An evaporator coil stands in the liquid of a bench refrigerated bath on two tube tails at its rear, and needs steadying at two places near its front, against the compressor's shaking and knocks in transport; it weighs about 0.35 kg, or 3.4 N. Measured from the coil's axis at the tank floor, it has five turns of 9.52 mm tube at 64 mm mean radius and 12 mm pitch, whose centres cross the two places, 50° to each side of straight ahead, between 28 and 80 mm up; the floor is flat out to 74 mm on either side. Coil and tank are stainless 304, the liquid is water, glycol or silicone oil at -25 to 150 °C, and 6,000 supports are needed a year.

An angle of 1.5 mm stainless 304 ties the turns to each other and to the floor. It is the same steel as coil and tank, so it welds to both and expands with them. It is laser-cut, folded once and tumbled, then passivated after welding.

The upright is 86 mm high and ends 6 mm above the highest crossing, so all five turns can be tacked to it. It stands against the outside of the coil, at 64 + 4.8 = 68.8 mm radius. At 20 mm wide, its edges are only 10² / (2 x 68.8) = 0.7 mm off the round coil.

The foot is 16 mm long and turns outward, where a torch reaches it from above. Its outer corner comes to 84.8 x sin 50° + 10 x cos 50° = 71.4 mm from the middle of the tank, so it lies on the flat part of the floor.

The part in FreeCAD (millimetres):

```python
"""Coil stay. z = 0 is the tank floor; y = 0 is the coil's outside, with the coil's axis at y = +68.8."""

import math

import FreeCAD as App
import Part
from FreeCAD import Vector

PLATE_T = 1.5
COIL_STAY = (20, 16, 86)

width, foot, height = COIL_STAY
t = PLATE_T
r = 2 * t


def point(y, z):
    """A point of the profile, on the stay's low x side."""
    return Vector(-width / 2, y, z)


def bend(radius):
    """A quarter arc about the bend's centre, from the foot to the upright."""
    d = radius * math.sqrt(0.5)
    return Part.Arc(point(-r, r - radius), point(-r + d, r - d), point(-r + radius, r)).toShape()


profile = Part.Wire([
    Part.makeLine(point(-foot, 0), point(-r, 0)),
    bend(r),
    Part.makeLine(point(0, r), point(0, height)),
    Part.makeLine(point(0, height), point(-t, height)),
    Part.makeLine(point(-t, height), point(-t, r)),
    bend(r - t),
    Part.makeLine(point(-r, t), point(-foot, t)),
    Part.makeLine(point(-foot, t), point(-foot, 0)),
])

result = Part.Face(profile).extrude(Vector(width, 0, 0))
Part.show(result)
```
